- Body of the main roller in a robot vacuum: it carries the wipers and bristles that lift dirt off the floor.
- Datum: x along the axis from mid-length, radii from the axis.
- End pieces at x −74 and 74, welded in: plugs 10.3 mm across and 8 mm long, each with two keys 2 mm wide, 5 mm long and 12.6 mm across. The one at −74 drives.
- Wipers: four of soft TPE, 2 mm thick, to radius 19.4; they are bonded on.
- Bristles: four rows of 28 nylon tufts, 2 mm across, driven in with wire anchors that need 4 mm of depth.
- Guard wires: two, 1 mm thick, cross the roller at x −25.7 and 25.7, 12 mm from its axis; the rows of tufts leave a gap for them.
- At the floor the surface moves rearward. Dirt leaves through a throat only 99 mm wide, centred on x 0.
- Torque 0.035 N m, 0.14 N m when jammed; 1,300 rpm.
- Yearly need: 100,000.

The throat is narrower than the roller, so the wipers must herd dirt inward. Their slots form a shallow V: at the floor the ends lead and the middle trails by about 8 mm, so dirt slides toward the centre.

The core is an ABS tube, 20 mm across and 148 mm long. ABS bonds to the wipers' TPE and welds to the end pieces. Each slot reaches in to 6.2 mm from the axis, deep enough to hold a wiper by its root.

The bores taper from 10.4 mm at the ends to a web 2 mm thick at mid-length, so that two long mould cores can be drawn. Each end has two keyways, and those at −74 take the torque: 0.14 N m puts 12 N on each key, about 2 MPa.

The tuft holes are drilled after moulding, 4.4 mm deep, because 112 fine pins would be fragile in a tool. The thinnest wall left under them is about 0.7 mm, so the depth must be held closely. The outermost holes of two rows lie in line with the keyways at both ends. At the inner holes' pitch of 4.6 mm they would pass only 0.1 mm from them, and the drill could break through. The nine outer holes on each side, from x 30.7 outward, are therefore set at a pitch of 4.5 mm; the last stands at 66.7 and leaves 0.9 mm.

The part in CadQuery (millimetres):

```python
"""Roller core."""

from math import atan, cos, radians, sin, sqrt, tan
import cadquery as cq

DRAFT = 0.6
CORE_R = 10
CORE_HALF = 74
ROWS = 4
CHEVRON = 4
BLADE_T = 2
BLADE_ROOT = 6.2
BLADE_HALF = 71.5
BRISTLE_XS, BRISTLE_D, BRISTLE_DEPTH, DRILL_POINT = [2.3 + 4.6 * k for k in range(5)] + [30.7 + 4.5 * k for k in range(9)], 2, 4.4, 140  # the outer nine stand closer, to clear the keyways
CORE_BORE = 5.2


def roller_rows(offset=0):
    return [360 / ROWS * k + offset for k in range(ROWS)]


def chevron(thickness, z, grow=0):
    """The blade's outline at height z, its sides moved out by grow."""
    slope = (2 * CHEVRON + 0.5) / BLADE_HALF
    lean = atan(slope)
    rise = thickness / 2 + grow / cos(lean)
    end_x, end_y = BLADE_HALF + grow, -CHEVRON - grow * slope

    def bend(side):
        """Half width, end height and crown height of the rounded middle."""
        r = 60 + side * grow
        corner = CHEVRON + 0.5 + side * rise
        return r * sin(lean), corner - r * tan(lean) * sin(lean), corner - r * (1 / cos(lean) - 1)

    low_x, low_y, low_crown = bend(-1)
    high_x, high_y, high_crown = bend(1)
    return (
        cq.Workplane("XY", origin=(0, 0, z))
        .moveTo(-end_x, end_y - rise)
        .lineTo(-low_x, low_y)
        .threePointArc((0, low_crown), (low_x, low_y))
        .lineTo(end_x, end_y - rise)
        .lineTo(end_x, end_y + rise)
        .lineTo(high_x, high_y)
        .threePointArc((0, high_crown), (-high_x, high_y))
        .lineTo(-end_x, end_y + rise)
        .close()
        .val()
    )


def bristle_roots():
    """Along and across the row."""
    arch = lambda x: 1 - 2 * (x / BRISTLE_XS[-1]) ** 2
    return [(side * x, 3 * arch(x) - 0.8) for side in (-1, 1) for x in BRISTLE_XS]


def tuft_floor(y):
    return sqrt(CORE_R ** 2 - y ** 2) - BRISTLE_DEPTH


def tuft_holes(d, top):
    point = d / 2 / tan(radians(DRILL_POINT / 2))
    holes = [
        cq.Workplane("XZ")
        .polyline([(0, tuft_floor(y)), (d / 2, tuft_floor(y) + point), (d / 2, top), (0, top)])
        .close()
        .revolve(360, (0, 0), (0, 1))
        .translate((x, y, 0))
        .val()
        for x, y in bristle_roots()
    ]
    return cq.Workplane(obj=cq.Compound.makeCompound(holes))


END_KEY = (2 * CORE_BORE + 2.2, 2, 5)  # across, wide, long


def core_bore():
    """With two keyways for its end."""
    across, wide, long = END_KEY
    depth = CORE_HALF - 1
    bore = cq.Solid.makeCone(
        CORE_BORE,
        CORE_BORE - depth * tan(radians(DRAFT)),
        depth,
        cq.Vector(CORE_HALF, 0, 0),
        cq.Vector(-1, 0, 0),
    )
    mouth = cq.Plane(origin=(CORE_HALF, 0, 0), xDir=(0, 1, 0), normal=(-1, 0, 0))
    keyways = cq.Workplane(mouth).rect(wide + 0.15, across + 0.2).extrude(long + 0.4, taper=DRAFT)
    return keyways.union(cq.Workplane(obj=bore))


def blade_slot():
    top = CORE_R + 1
    grow = (top - BLADE_ROOT) * tan(radians(DRAFT))
    return cq.Workplane(obj=cq.Solid.makeLoft([chevron(BLADE_T, BLADE_ROOT), chevron(BLADE_T, top, grow)], True))


def core_blank():
    core = cq.Workplane("YZ").workplane(offset=-CORE_HALF).circle(CORE_R).extrude(2 * CORE_HALF)
    bore = core_bore()
    core = core.cut(bore).cut(bore.mirror("YZ"))
    slot = blade_slot()
    for angle in roller_rows():
        core = core.cut(slot.rotate((0, 0, 0), (1, 0, 0), angle))
    return core


core = core_blank()
tufts = tuft_holes(BRISTLE_D, CORE_R + 1)
for angle in roller_rows(180 / ROWS):
    core = core.cut(tufts.rotate((0, 0, 0), (1, 0, 0), angle))

result = core
```
